A child's finger switches a small drone on through this part. Heights are in mm above the top of the switch's plunger, at rest.

- The switch is directly below, on the same axis. It needs 2 N, travels 0.2 and lifts the button again.
- The cover's outer face is at 6.1. Below it a round guide with a 6.2 bore runs down to 3.1.
- Under the guide there is room 10 across.
- The button goes in from below, before the cover is fitted, and must not come out through the top.
- It must be easy to feel, and must work when pressed off centre.
- Moulding tolerances must never leave the switch held down.
- Yearly quantity: 200,000. Dry use.

The switch moves only 0.2 mm, so the button must still stand proud when pressed. Its top is at 6.8, 0.7 mm above the cover at rest and 0.5 mm when pushed.

The barrel is 6 mm in diameter and has about 0.1 mm of play a side over the guide's 3 mm length, which limits tilting under an off-centre finger. A flange of 7.6 mm is wider than the bore and keeps the button in. It stops 0.4 mm short of the guide, so tolerances that add up to less than that cannot press the button onto the switch.

A central stem, tapering from 1.6 to 1.4 mm, carries the 2 N to the plunger. Round it the barrel is hollow, with a 1 mm wall, so that the visible top sinks far less than a solid one would as it cools. The stem is still thicker than the 1 mm top it joins, so a shallow sink can show in the middle. It does not affect the button's work, and a fine texture on the top hides it.

It is moulded in ABS, parted under the flange.

CAD program (CadQuery, mm):

```python
"""Power button."""

import cadquery as cq

CANOPY_TOP = 8
CANOPY_WALL = 1
BUTTON_D = 6
BUTTON_PROUD = 0.7
BUTTON_FLANGE_D, BUTTON_STEM_D = 7.6, 1.6
GUIDE_L = 3
SWITCH_H = 1.9
BUTTON_PLAY = 0.4  # above its flange, so that no stack of tolerances holds the switch down
BUTTON_FLANGE_Z = CANOPY_TOP - GUIDE_L - BUTTON_PLAY - CANOPY_WALL - SWITCH_H  # from the stem's foot, which rests on the switch

top = CANOPY_TOP + BUTTON_PROUD - SWITCH_H
flange_top = BUTTON_FLANGE_Z + CANOPY_WALL
draft = 0.05 / (top - BUTTON_FLANGE_Z)

button = (
    cq.Workplane("XZ")
    .polyline([
        (0, 0),
        (BUTTON_STEM_D / 2 - 0.1, 0),
        (BUTTON_STEM_D / 2, top - CANOPY_WALL),
        (BUTTON_D / 2 - CANOPY_WALL - 0.05, top - CANOPY_WALL),
        (BUTTON_D / 2 - CANOPY_WALL, BUTTON_FLANGE_Z),
        (BUTTON_FLANGE_D / 2, BUTTON_FLANGE_Z),
        (BUTTON_FLANGE_D / 2, flange_top),
        (BUTTON_D / 2 + 0.02 - draft * CANOPY_WALL, flange_top),
        (BUTTON_D / 2 - 0.03, top),
        (0, top),
    ])
    .close()
    .revolve(360, (0, 0, 0), (0, 1, 0))
    .faces(">Z")
    .edges()
    .fillet(0.4)
)

result = button
```
